Eight hundred a year of these carry the tyres of a rail vehicle that moves pallets indoors. The hub sits on a 30 mm axle with an 8 mm wide key standing 3 mm proud, and bears against the toothed end face of a sprocket, whose chain comes within 29 mm of the axis. From that face, the chain reaches out 4.9 mm, the axle ends at 40 mm, and the vehicle's side lies at 49 mm, which nothing may pass. A cap 38 mm in diameter and 6 mm thick, screwed to the axle's end, holds the wheel on. A polyurethane tyre, 40 mm wide, is bonded to a seat of 114 mm diameter. One wheel may carry 4.6 kN and, at worst, 102 N m.

The hub must carry 4.6 kN, grip its tyre and fit between chain and vehicle side. I turn it from 6061-T6 aluminium, so bore and tyre seat run true to each other, then hollow it on the mill and broach the keyway.

A boss 46 mm in diameter and 8 mm long holds the tyre 3.1 mm clear of the chain. The wheel ends at 48 mm, 1 mm inside the vehicle's side. The cap's seat lies 41 mm from the sprocket, 1 mm beyond the axle's end, so the cap clamps the hub and not the axle. It is sunk 7 mm below the wheel's end, which keeps the 6 mm cap 1 mm inside that end; the face around the cap is recessed 1.5 mm, so the cap stands 0.5 mm out of it.

From behind, the hub is hollowed to a 10.5 mm web and a 9 mm rim, and six half-round windows lighten the web. Three grooves, 4 mm wide and 1.5 mm deep, key the tyre in addition to its bond. The rim stays bare for blasting and priming.

The key's force is 102 / 0.015 = 6.8 kN. Over about 31 × 3 mm of flank that is 73 MPa, which the alloy bears.

CAD program (CadQuery, mm):

```python
"""Wheel hub."""

import cadquery as cq

HUB_D = 114
HUB_BOSS_D = 46
HUB_BOSS_L = 8
LANE_W, RIM_FLANGE, RIM_GROOVE, RIM_GROOVE_PITCH = 40, (136, 5), (4, 1.5), 11
HUB_FACE_R, HUB_FACE_DEPTH, HUB_WEB = 47, 1.5, 12
HUB_WINDOW_AT, HUB_WINDOW_R, HUB_WINDOWS, HUB_CORNER_R = 42, 10, 6, 2.2
HUB_PIN_AT, HUB_PIN_D = 44, 3
HUB_HOLLOW = (26, 48)
CAP_SEAT_D = 38.6
CAP_SUNK = 7
SHAFT_D = 30
KEYS = {19: (6, 6, 3.5, 2.8), 20: (6, 6, 3.5, 2.8), 30: (8, 7, 4, 3.3), 40: (12, 8, 5, 3.3)}  # DIN 6885: width, height, shaft and hub depth


def half_section(profile):
    """The section of a turned piece, from (diameter, z) points."""
    return cq.Workplane("XZ").polyline([(d / 2, z) for d, z in profile]).close()


def keyed_bore(d, length):
    """A bore with its keyway toward +X."""
    w, _, _, depth = KEYS[d]
    keyway = cq.Workplane("XY").box(d / 2 + depth, w, length, centered=(False, True, False))
    return cq.Workplane("XY").circle(d / 2).extrude(length).union(keyway)


def hub_window(length):
    return (
        cq.Workplane("XY")
        .moveTo(HUB_WINDOW_AT, HUB_WINDOW_R)
        .threePointArc((HUB_WINDOW_AT - HUB_WINDOW_R, 0), (HUB_WINDOW_AT, -HUB_WINDOW_R))
        .close()
        .extrude(length)
        .edges("|Z")
        .fillet(HUB_CORNER_R)
    )


HUB_WINDOW_ANGLES = [30 + k * 360 / HUB_WINDOWS for k in range(HUB_WINDOWS)]
LANE_WHEEL = (LANE_W, False)


def rim_grooves(width):
    return range(HUB_BOSS_L + width - RIM_GROOVE_PITCH, HUB_BOSS_L + RIM_FLANGE[1], -RIM_GROOVE_PITCH)[::-1]


def rim_profile(width, flanged):
    """The tyre's seat, with the grooves that key it. Only a flanged wheel, which this one isn't, gets a metal flange too."""
    back, (d, t), (wide, deep) = HUB_BOSS_L, RIM_FLANGE, RIM_GROOVE
    grooves = [p for z in rim_grooves(width) for p in ((HUB_D, z), (HUB_D - 2 * deep, z), (HUB_D - 2 * deep, z + wide), (HUB_D, z + wide))]
    return [*([(d, back), (d, back + t), (HUB_D, back + t)] if flanged else [(HUB_D, back)]), *grooves, (HUB_D, back + width)]


def hub_profile(width, flanged):
    end = HUB_BOSS_L + width
    face = [(2 * HUB_FACE_R, end), (2 * HUB_FACE_R, end - HUB_FACE_DEPTH), (CAP_SEAT_D, end - HUB_FACE_DEPTH), (CAP_SEAT_D, end - CAP_SUNK), (SHAFT_D, end - CAP_SUNK)]
    return [(SHAFT_D + 1, 0), (HUB_BOSS_D - 1, 0), (HUB_BOSS_D, 0.5), (HUB_BOSS_D, HUB_BOSS_L), *rim_profile(width, flanged), *face, (SHAFT_D, 0.5)]


def wheel_hub(width, flanged):
    length = HUB_BOSS_L + width
    hub = half_section(hub_profile(width, flanged)).revolve(360, (0, 0, 0), (0, 1, 0))
    hollow = (
        cq.Workplane("XY", origin=(0, 0, HUB_BOSS_L))
        .circle(HUB_HOLLOW[1])
        .circle(HUB_HOLLOW[0])
        .extrude(width - HUB_WEB)
    )
    hub = hub.cut(hollow)
    window = hub_window(length)
    for angle in HUB_WINDOW_ANGLES:
        hub = hub.cut(window.rotate((0, 0, 0), (0, 0, 1), angle))
    pins = cq.Workplane("XY").polarArray(HUB_PIN_AT, 0, 360, 3).circle(HUB_PIN_D / 2).extrude(length)
    return hub.cut(pins).cut(keyed_bore(SHAFT_D, length))


result = wheel_hub(*LANE_WHEEL)
```
